- Links the winding arbor of a mantel clock to the finger ring that turns it. The ring stays on and folds flat, up or down.
- Datum: the shoulder at the end of the arbor's 3.66 mm journal. Behind it the arbor has a 2.2 mm neck for 1.5 mm, then an M3 x 0.5 left-handed thread up to 4.8 mm.
- Ring: 2.4 mm wire on a 5 mm mean radius, closed after fitting.
- The back cover's outer face is 3.4 mm from the datum, with a 6.4 mm hole for this part.
- The folded ring must clear a stud that ends at 7.2 mm and a knob that ends at 6.9 mm.
- Nothing may stand more than 15 mm from the datum with the ring folded.
- Winding is anticlockwise seen from behind, daily, with 0.3 N m when forced.
- Dry room, bare fingers. 20,000 a year.

The stem has to pass a 6.4 mm hole and carry a ring well above the stud, so I make it a plain turned piece, 5.8 mm across and 12.6 mm long, in free-cutting brass C360. It taps cleanly, and the tapping drill runs 1 mm past the 5.4 mm of thread.

The ring's cross hole sits 10.1 mm from the seat. The ring is curved: over a 4.4 mm length its inner edge bows 0.7 mm, so it needs 3.1 mm and a 3.2 mm hole passes it. Through the full 5.8 mm it would need 3.7 mm. That is why the end is necked to 4.4 mm. The shoulder of that neck, 9.5 mm from the seat, stops the folded ring above stud and knob.

At 0.3 N m the ring bears on the hole's sides, at edges 3.0 mm apart, with about 300/3.0 = 100 N. The cheeks there are 0.6 mm thick at most, so samples have to be forced.

The model, in CadQuery:

```python
"""Key stem. z runs toward the back of the clock from the inner face of the front plate; the datum, where the stem seats, is at z = 18.2."""

import cadquery as cq

PLATE_Y = 22.6  # from the back of the case to the inner face of the front plate
PLATE_T = 1.2
GAP = 16.5
PLATE_BACK = GAP + PLATE_T
KEY_THREAD, KEY_PITCH = 3, 0.5  # M3 left-handed
KEY_SEAT = PLATE_BACK + 0.5
CASE_BACK = PLATE_Y
STEM_D, STEM_NECK, RING_Z, RING_HOLE = 5.8, 4.4, CASE_BACK + 5.7, 3.2
STEM_THREAD, STEM_SHOULDER = 5.4, RING_Z - 0.6  # the shoulder stops the folded ring above the stud and the knob

lead = 0.2

stem = (
    cq.Workplane("XY", origin=(0, 0, KEY_SEAT))
    .circle(STEM_D / 2)
    .extrude(STEM_SHOULDER - KEY_SEAT)
    .faces("<Z")
    .edges()
    .chamfer(lead)
)
neck = (
    cq.Workplane("XY", origin=(0, 0, STEM_SHOULDER))
    .circle(STEM_NECK / 2)
    .extrude(RING_Z + 2.5 - STEM_SHOULDER)
    .faces(">Z")
    .edges()
    .chamfer(lead)
)
stem = stem.union(neck)

seat = cq.Workplane("XY", origin=(0, 0, KEY_SEAT))
stem = stem.cut(seat.circle(KEY_THREAD / 2).extrude(STEM_THREAD))
stem = stem.cut(seat.circle((KEY_THREAD - KEY_PITCH) / 2).extrude(STEM_THREAD + 1))

ring_hole = cq.Workplane("YZ", origin=(0, 0, RING_Z)).circle(RING_HOLE / 2).extrude(STEM_D, both=True)

result = stem.cut(ring_hole)
```
